We need the link that hangs on a robot's elbow and passes the attitude of one levelling rod to the next, so that the load stays level. Measure in the side view from the elbow axis, and across from the arm's middle plane.

- Elbow: two 30212 taper bearings, 110 mm outside, with a 20 mm spacer between their outer rings; the rings fill 210.75 to 268.75 mm. A 70 x 90 x 10 seal runs inboard of them. The elbow's boss ends at 186 mm.
- Lower rod: its pin sits 470 mm from the axis, 30° above the rearward horizontal, and points outward from a face at 250 mm.
- Upper rod: its pin sits 455 mm from the axis, 28.5° above the forward horizontal, and points inward from a face at 216 mm.
- Both pins have 36 mm shanks, need seats 34 mm long, and are drawn in from behind by a 44 mm washer.

The rods pull or push with 3.9 kN in front and 2.6 kN behind; allow double for acceleration. Splashed hall. Yearly need: 300.

Three parallel bores at fixed distances, on faces at different depths, suit one casting bored on the large machine. Ductile iron takes the alternating rod forces.

The body is a plate 30 mm deep. A tray-shaped pocket leaves an 11 mm web with a rim round it, and a window opens the web toward the front eye, where the rim carries the force.

The hub runs from 190 to 280 mm, 4 mm clear of the elbow's boss. At 160 mm across its ends it leaves 25 mm of wall round the bearings, enough for the M8 threads of a closing cap. A shoulder at 210.75 mm stops the inboard bearing's outer ring.

Both pin eyes are 64 mm wide: 34 mm of seat, and behind it a 46 mm cavity that takes the washer and its screw. Three 8 mm holes hold the casting on the machine's table.

The part in build123d (millimetres):

```python
"""Triangle."""

import math
from functools import cache
from types import SimpleNamespace as Sizes
from build123d import *

REAR_LINK, REAR_ANGLE = 470, 30                # the lower rod's pin: distance from the elbow axis, and angle above the rearward horizontal
FRONT_LINK, FRONT_ANGLE = 455, 28.5            # the upper rod's pin: distance from the elbow axis, and angle above the forward horizontal


def polar(r, angle):
    return r * math.cos(math.radians(angle)), r * math.sin(math.radians(angle))


def circle_of(r, count, first=0):
    return [polar(r, first + 360 * k / count) for k in range(count)]


REAR_X, REAR_Z = polar(REAR_LINK, REAR_ANGLE)
FRONT_X, FRONT_Z = polar(FRONT_LINK, 180 - FRONT_ANGLE)
DRAFT = 1.2                                    # of all sand castings
LEAD = 0.8                                     # lead-in of bores, seats and spigots
SEAT_LEAD = 0.6
LEAD_ANGLE = 30
SLIP = 0.03
TOOLING_HOLE = 8                               # large pieces are screwed to the machine's table through these
PITCH = {3: 0.5, 4: 0.7, 5: 0.8, 6: 1, 8: 1.25, 10: 1.5, 12: 1.75, 14: 2, 16: 2}
CORE = {3: 2.5, 4: 3.3, 5: 4.2, 6: 5, 8: 6.8, 10: 8.5, 12: 10.2, 14: 12, 16: 14}
RUN_OUT = 2                                    # pitches drilled beyond a thread
POINT = 0.3                                    # a 118 degree drill's point, in diameters
BIG = Sizes(bore=60, od=110, t=23.75, b=22, c=19, roller=11.8, rollers=19, angle=15, cage=(104, 5))      # taper roller bearing 30212; cage: the room it needs before the outer ring
SEAL_70 = Sizes(d=70, od=90, w=10)
THREAD = Sizes(panel=14, waist_case=31, waist_motor=18, shoulder_case=25, shoulder_motor=18, carrier=31, buffer=22, cover=15, cap=20, stub=24, triangle=18, wrist_case=14, wrist_motor=18, pad=12, flange=18, clip=12, bracket=18, puller=24, journal=22)
EYE_R, EYE_W, EYE_GAP = 55, 62, 3
PIN_SEAT = 34
PIN_CAVITY = 46
LEVEL_PIN = Sizes(shank=36, fit=-SLIP, m=12, screw=35, thread=25, washer=44)
ROD_LIP = 3
EYE_TOP = EYE_GAP + EYE_W
ANCHOR_Y = 250
HORN_Y = 148
FIXED_EYE_W = 64
TRIANGLE_Y = HORN_Y + EYE_TOP + EYE_GAP        # near face of the front eye; the plate begins 2 further out
CAP_SCREWS = circle_of(66, 4)
TRIANGLE_HUB = (190, 280)
TRIANGLE_HUB_R = 81
STUB_SHOULDER = 206
TRIANGLE_SLEEVE = 20
TRIANGLE_RINGS = (STUB_SHOULDER + BIG.t, STUB_SHOULDER + BIG.t + TRIANGLE_SLEEVE)
TRIANGLE_BORE = [(BIG.od, TRIANGLE_HUB[1] - TRIANGLE_RINGS[0] + BIG.c), (BIG.cage[0], TRIANGLE_HUB[1] - STUB_SHOULDER + 1),
                 (SEAL_70.od, TRIANGLE_HUB[1] - TRIANGLE_HUB[0] - ROD_LIP, SEAT_LEAD), (SEAL_70.d + 4, TRIANGLE_HUB[1] - TRIANGLE_HUB[0])]
TRIANGLE_HOLES = [(-290, 200), (260, 190), (110, 105)]


def eye(x, z, r):
    """A circle that an outline wraps."""
    return x, z, r, "eye"


def outline(*points):
    """An anticlockwise outline through corners (x, z, radius) and round eyes, tangent throughout."""
    radius = [p[2] if len(p) == 4 else 0 for p in points]
    spots, n, runs = [Vector(p[0], p[1]) for p in points], len(points), []
    for i in range(n):
        a, b = spots[i], spots[(i + 1) % n]
        turn = math.atan2(b.Y - a.Y, b.X - a.X) - math.acos((radius[i] - radius[(i + 1) % n]) / (b - a).length)
        out = Vector(math.cos(turn), math.sin(turn))
        runs.append((a + out * radius[i], b + out * radius[(i + 1) % n]))
    arcs = []
    for i, p in enumerate(points):
        come, go = [(b - a).normalized() for a, b in (runs[i - 1], runs[i])]
        if radius[i]:
            arcs.append(Edge.make_tangent_arc(runs[i - 1][1], come, runs[i][0]))
        else:
            back = p[2] * math.tan(math.acos(come.dot(go)) / 2)
            arcs.append(Edge.make_tangent_arc(spots[i] - come * back, come, spots[i] + go * back))
    return Face(Wire([e for i, arc in enumerate(arcs) for e in (arc, Edge.make_line(arc @ 1, arcs[(i + 1) % n] @ 0))]))


def disc(x, z, r):
    return Face(Wire.make_circle(r, Plane((x, z, 0))))


def side(x, y, z, out):
    """A frame on a side face: its z points along out * Y."""
    return Plane((x, y, z), x_dir=(1, 0, 0), z_dir=(0, out, 0)).location


def rim(part, way):
    """The edges between the faces that look along way and the walls round them."""
    caps = [f for f in part.faces() if abs(f.normal_at().dot(way)) > 0.8]
    walls = {e for f in part.faces() if f not in caps for e in f.edges()}
    return [e for f in caps for e in f.edges() if e in walls]


def slab(face, y0, y1, parting, edge=0, plan=None, draft=DRAFT):
    """A side outline drawn from y0 to y1 with draft from the parting, trimmed to a plan, its edges rounded."""
    with BuildPart() as body:
        for y in {y0, y1} - {parting}:
            extrude(Plane.XZ.offset(-parting) * face, abs(y - parting), dir=(0, y - parting, 0), taper=draft)
        if plan:
            extrude(plan, 2000, both=True, mode=Mode.INTERSECT)
        if edge:
            edges = rim(body.part, Vector(0, 1, 0))
            fillet([e for e in edges if parting not in (y0, y1) or abs(e.center().Y - parting) > 0.01], edge)
    return body.part


def pad(face, height, edge=0, draft=3):
    """A drafted pad that stands on z = 0."""
    with BuildPart() as body:
        extrude(face, height, dir=(0, 0, 1), taper=draft)
        if edge:
            fillet(body.edges().group_by(Axis.Z)[-1], edge)
    return body.part


def half_section(profile):
    """(diameter, z) corners, with a chamfer as a third number, as (radius, z) points."""
    spots, points = [Vector(p[0] / 2, p[1]) for p in profile], []
    for i, p in enumerate(profile):
        ends = (spots[i - 1], spots[(i + 1) % len(spots)])
        points += [spots[i] + (end - spots[i]).normalized() * p[2] for end in ends] if len(p) == 3 else [spots[i]]
    return [(p.X, p.Y) for p in points]


def turned(*profile):
    """A round body about Z from the corners of its half section."""
    with BuildPart() as body:
        with BuildSketch(Plane.XZ):
            Polygon(*half_section(profile), align=None)
        revolve(axis=Axis.Z)
    return body.part


def bore(steps, lead=LEAD):
    """The room of a stepped bore, (diameter, depth) from its mouth at z = 0 downward; a third number is the lead-in of a seat further in."""
    d, top = steps[0]
    corners = [(0, 0), (d + 2 * lead, 0), (d, -lead), (d, -top)]
    for d, depth, *taper in steps[1:]:
        corners += [(d + 2 * sum(taper), -top), (d, -top - lead_length(sum(taper))), (d, -depth)]
        top = depth
    return turned(*dict.fromkeys(corners), (0, -top))


def lead_length(lead):
    return lead / math.tan(math.radians(LEAD_ANGLE))


def drilled(d, depth):
    return turned((0, 0), (d, 0), (d, -depth), (0, -depth - POINT * d))


def tapped(m, depth, point=POINT):
    """The room of a blind tapped hole below z = 0."""
    floor = depth + RUN_OUT * PITCH[m]
    return turned((0, 0), (m, 0), (m, -depth), (CORE[m], -depth), (CORE[m], -floor), (0, -floor - point * CORE[m]))


def cut(room, frame, spots=((0, 0),)):
    """Takes a room out of the piece that is being built, at each spot of a frame."""
    add([frame * Pos(*spot) * room for spot in spots], mode=Mode.SUBTRACT)


def pin_eye(frame, width, pin=LEVEL_PIN):
    """The seat of a rod pin, and the cavity for its washer in a wide eye."""
    cut(bore([(pin.shank, PIN_SEAT)]), frame)
    if width > PIN_SEAT:
        cut(bore([(PIN_CAVITY, width - PIN_SEAT)]), frame * Pos(0, 0, -width) * Rot(180, 0, 0))


TRIANGLE_PARTING = ANCHOR_Y - 10


@cache
def triangle_skin():
    """The casting before it is bored: a rimmed plate with its hub and both pin eyes."""
    plate = outline(eye(0, 0, TRIANGLE_HUB_R - 3), eye(REAR_X, REAR_Z, EYE_R - 2), (150, 228, 500), eye(FRONT_X, FRONT_Z, EYE_R - 4), (-215, 125, 150))
    tray = outline((-85, 5, 8), (-55, 82, 30), (60, 82, 30), (85, 15, 8), (345, 183, 8), (335, 247, 8), (150, 208, 500), (-330, 240, 8), (-332, 172, 8), (-200, 142, 170))
    with BuildPart() as skin:
        add(slab(plate, TRIANGLE_Y + 2, ANCHOR_Y - 2, TRIANGLE_PARTING, 3))
        cut(pad(tray, 20, draft=-5), side(0, TRIANGLE_PARTING - 3, 0, -1))
        add(slab(outline((-128, 62, 10), (-10, 150, 14), (-200, 160, 14)), TRIANGLE_PARTING - 10, TRIANGLE_PARTING + 12, TRIANGLE_PARTING, draft=-3), mode=Mode.SUBTRACT)
        add(slab(disc(0, 0, TRIANGLE_HUB_R), *TRIANGLE_HUB, TRIANGLE_PARTING))
        add(slab(disc(REAR_X, REAR_Z, EYE_R + 1), ANCHOR_Y - FIXED_EYE_W, ANCHOR_Y, TRIANGLE_PARTING))
        cut(turned((66, 0), (96, 0), (90, -12), (72, -12)), side(REAR_X, ANCHOR_Y - FIXED_EYE_W, REAR_Z, -1))
        add(slab(disc(FRONT_X, FRONT_Z, EYE_R), TRIANGLE_Y, TRIANGLE_Y + FIXED_EYE_W, TRIANGLE_PARTING))
    return skin.part


with BuildPart() as triangle:
    add(triangle_skin())
    cut(bore(TRIANGLE_BORE), side(0, TRIANGLE_HUB[1], 0, 1))
    cut(tapped(8, THREAD.triangle), side(0, TRIANGLE_HUB[1], 0, 1), CAP_SCREWS)
    pin_eye(side(REAR_X, ANCHOR_Y, REAR_Z, 1), FIXED_EYE_W)
    pin_eye(side(FRONT_X, TRIANGLE_Y, FRONT_Z, -1), FIXED_EYE_W)
    cut(drilled(TOOLING_HOLE, 40), side(0, TRIANGLE_Y, 0, -1), TRIANGLE_HOLES)

result = triangle.part
```
